Each wing of our drone carries a boom with a lift rotor at either end, hung under a rib. Please design that rib; we need 80 a year.

Datum is the main spar's centre, a 50 mm tube. The rear spar is a 25 mm tube, 210 mm aft and 3.4 mm lower. The boom has two lugs, 20 mm wide and 30 mm long fore and aft, with flat level tops 24.6 mm below the datum: one 73.3 mm ahead, one 245.7 mm aft. Each is threaded M8 from above.

The rib must stay inside the wing: chord about 550 mm, leading edge 160 mm ahead of the datum and 7 mm below it, NACA four-digit 13% thick with 3% camber, set nose-up 1.6°, skins taking 0.65 mm.

Worst case is one rotor at 400 N with the other stopped. The front one is 892 mm ahead of the front lug, the rear one 744 mm behind the rear lug.

With only the front rotor pulling, the front lug pushes up with 400 × 1,211 / 319 = 1.5 kN and the rear one pulls down with 1.1 kN. The rib has to pass both into the spars without rocking, so it is a solid hardpoint and not a plate.

I mill it from 7075-T6, 20 mm thick, the same as the lugs' width, so they bear across their full width. That also leaves 3 mm beside each 14 mm counterbore for the M8 heads. The heads sit inside the wing, and their bores run down from the top through 9 mm holes.

The underside is cut flat and level where the lugs bear, about 8 mm into the wing's section at the front. The wing's underside rises toward the tail, so a rib that only followed it would leave the last 10 mm of the rear lug's 30 mm clear by up to 0.25 mm. There I carry the rib down to the lug's level over all 30 mm; the lower skin is open round the lug, so there is room. The spar holes are 0.2 mm over size for glue. The rib reaches only from lug to lug, 349 mm, as nothing ahead or behind loads it. Three windows, one ahead of the main spar and two behind it, take out weight.

CAD program (build123d, mm):

```python
"""Boom rib. The hardpoint that ties both spars to the boom's lugs, drawn level.
The aircraft's y (aft) and z (up) are drawn as x and y; the datum, the main spar's centre, lies at x 140.3, y 630.6."""

import math
from build123d import *

BOND = 0.15
FIT = 0.2  # the spar holes are this much over size
SKIN = 0.5
CARBON_TUBES = {"main": (50, 46), "main joiner": (46, 41), "rear": (25, 23), "rear joiner": (23, 20), "outer sleeve": (38, 35), "outer spar": (35, 30), "tip spar": (30, 28), "boom": (50, 48), "tail": (48, 46)}
GROUND_TUBES = ("main joiner", "rear joiner", "outer spar", "tip spar", "tail")
GROUND = 0.2
MAIN_TUBE, MAIN_JOINER, REAR_TUBE, REAR_JOINER, OUTER_SLEEVE, OUTER_SPAR, TIP_SPAR, BOOM_TUBE, TAIL_TUBE = (
    (d - less, (d - less - inner) / 2) for name, (d, inner) in CARBON_TUBES.items() for less in [GROUND * (name in GROUND_TUBES)])  # outside diameter and wall
ROOT_X = 286
ROOT_LEAD = -105
TRAIL_Y = 530
SWEEP = 6.7
INCIDENCE = 1.6
WING_Z = 623
WING_FOIL = (0.13, 0.03)
TRAIL_EDGE = 0.6
MAIN_SPAR = (140, 11.5)
REAR_SPAR = (350, 14)
BOOM_BOLTS = ((67, 653, 60), (386, 636, 45))  # y, z of the head's seat, length
BOOM_RIB = 20
LUG_TOP = 606
BOOM_X = 1012
LUG_LONG = 30
UP, DOWN = (Align.CENTER, Align.CENTER, Align.MIN), (Align.CENTER, Align.CENTER, Align.MAX)
AFT = Rot(-90, 0, 0)


def curve(points):
    return Edge.make_spline([Vector(point) for point in points], parameters=list(range(len(points))))


def closed(points):
    """A curve through the points, closed by a straight line."""
    return Wire([curve(points), Edge.make_line(points[-1], points[0])])


def lead_y(x):
    return ROOT_LEAD + (x - ROOT_X) * math.tan(math.radians(SWEEP))


def foil_height(chord, foil, side, u, edge=TRAIL_EDGE):
    """NACA four-digit thickness on a parabolic camber line, at the share u of the chord."""
    half = 5 * foil[0] * (0.2969 * u ** 0.5 - 0.126 * u - 0.3516 * u ** 2 + 0.2843 * u ** 3 - 0.1036 * u ** 4)
    return chord * (4 * foil[1] * u * (1 - u) + side * half) + side * edge * u


def foil_side(lead, chord, foil, side, inset=0, end=None, grow=1, edge=TRAIL_EDGE):
    """y and z of one surface of an aerofoil from its nose to the trailing edge, or to y = end."""
    last = 1 if end is None else (end - lead) / chord
    points = [(lead + inset, 0)]
    for k in range(1, 19):
        u = last * (1 - math.cos(k * math.pi / 36))
        high, ahead, behind = (foil_height(chord, foil, side, v, edge / grow) * grow for v in (u, u * 0.999, u * 1.001))
        turn = math.atan2(behind - ahead, chord * u * 0.002)
        points.append((lead + u * chord + side * inset * math.sin(turn), high - side * inset * math.cos(turn)))
    return points


def foil_loop(lead, chord, foil, inset=0, end=None):
    return foil_side(lead, chord, foil, -1, inset, end)[:0:-1] + foil_side(lead, chord, foil, 1, inset, end)


def foil_face(place, lead, chord, foil, inset=0, end=None):
    return Face(closed([(place * Pos(y, z)).position for y, z in foil_loop(lead, chord, foil, inset, end)]))


def rectangle(x, y, wide, long, radius):
    with BuildSketch() as outline:
        with Locations((x, y)):
            RectangleRounded(wide, long, radius)
    return outline.sketch


M8_HOLE = 9
M8_SEAT = 14


def holes(points, d):
    with BuildSketch() as cut:
        with Locations(*points):
            Circle(d / 2)
    return cut.sketch


def slots(points, wide, high, turn=0):
    with BuildSketch() as cut:
        with Locations(*points):
            Rectangle(wide, high, turn)
    return cut.sketch


def spar_holes():
    with BuildSketch() as cut:
        add(holes([MAIN_SPAR], MAIN_TUBE[0] + FIT))
        add(holes([REAR_SPAR], REAR_TUBE[0] + FIT))
    return cut.sketch


def boom_rib_windows():
    """Lightening windows of the boom rib, in the aircraft's y and z."""
    return [rectangle(96, 635, 26, 44, 8), rectangle(209, 635, 74, 52, 8), rectangle(291, 630, 80, 42, 8)]


lead, turn = lead_y(BOOM_X + BOOM_RIB / 2), Pos(0, WING_Z) * Rot(0, 0, -INCIDENCE)
with BuildPart() as rib:
    with BuildSketch():
        add(foil_face(turn, lead, TRAIL_Y - lead, WING_FOIL, SKIN + BOND, BOOM_BOLTS[1][0] + 24))
        (front, *_), (back, *_) = BOOM_BOLTS
        add(slots([((front + back) / 2, WING_Z)], back - front + LUG_LONG, 200), mode=Mode.INTERSECT)
        add(slots([(back, LUG_TOP)], LUG_LONG, 10))  # fills the rib down past the rear lug's level, to which the next cut trims it
        with Locations(*((y, LUG_TOP) for y, _, _ in BOOM_BOLTS)):
            RectangleRounded(LUG_LONG + 16, 40, 6.5, align=(Align.CENTER, Align.MAX), mode=Mode.SUBTRACT)  # the lugs bear here
        add(spar_holes().moved(turn), mode=Mode.SUBTRACT)
        add(boom_rib_windows(), mode=Mode.SUBTRACT)
    extrude(amount=BOOM_RIB / 2, both=True)
    for y, z, _ in BOOM_BOLTS:
        with Locations(Pos(y, z) * AFT):
            Cylinder(M8_HOLE / 2, 100, align=DOWN, mode=Mode.SUBTRACT)
            Cylinder(M8_SEAT / 2, 30, align=UP, mode=Mode.SUBTRACT)

result = rib.part
```
